- Job: join a levelling castor to each lower corner of a welded steel machine frame.
- Datum: the frame's outer corner, at its underside, 110 mm above the floor.
- A 40 mm wide side tube runs along one outer edge. A 40 mm cross tube meets it, 0 to 40 mm from the frame's end at the rear corners and 27 to 67 mm at the front ones. One part must suit all four.
- Castor: M12 stem, 12 mm long, with a 74 mm round shoulder. Its axis is 45 mm in from both outer faces, and its wheel runs 56 mm beside that axis.
- The stem must not press on a tube above it.
- Load: machine and work weigh 350 kg. On an uneven floor two castors carry everything, 1,720 N each.
- Nothing may stand out beyond the frame.
- 2,000 a year.

The stem decides the thickness. It is 12 mm long and a tube may lie right above it, so a 12 mm plate takes the whole thread and leaves nothing to push on the tube. One diameter of M12 thread in steel carries 1,720 N easily.

The plate is 90 mm square with the thread in its middle, which puts the axis at 45 mm from both outer faces. Being symmetrical, it fits every corner without a left or right hand. It also covers the 74 mm shoulder with 8 mm to spare all round.

Bending is worst when the machine rolls, with the wheel 56 mm beside the axis. At a rear corner the axis lies 5 mm beyond the tubes' inner edges, so 1,720 x 61 = 105 N m, or about 56 MPa across the holed section, which S235 bears.

S235 welds to the frame. The blank is laser cut with 8 mm corners, tapped in a jig, tumbled, then coated with the frame.

CAD program (build123d, mm):

```python
"""Castor plate. Its origin is the middle of its lower face, 12 below the frame's underside and 45 in from both outer faces; z points up to the frame."""

from build123d import *

UP = (0, 0, 1)
CUT = Mode.SUBTRACT
CASTOR_PLATE, CASTOR_PAD = 90, 12


def boss(d, points, way, length, mode=Mode.ADD):
    with Locations(*[Plane(p, z_dir=way) for p in points]):
        Cylinder(d / 2, length, align=(Align.CENTER, Align.CENTER, Align.MIN), mode=mode)


def drill(d, points, way, depth):
    boss(d, points, way, depth, CUT)


def pad(plane, size, depth, radius, points=((0, 0),), mode=Mode.ADD):
    with BuildSketch(plane) as shape:
        with Locations(*points):
            RectangleRounded(size[0], size[1], radius)
    extrude(shape.sketch, depth, mode=mode)


with BuildPart() as p:
    pad(Plane.XY, (CASTOR_PLATE, CASTOR_PLATE), CASTOR_PAD, 8)
    drill(12, [(0, 0)], UP, CASTOR_PAD)

result = p.part
```
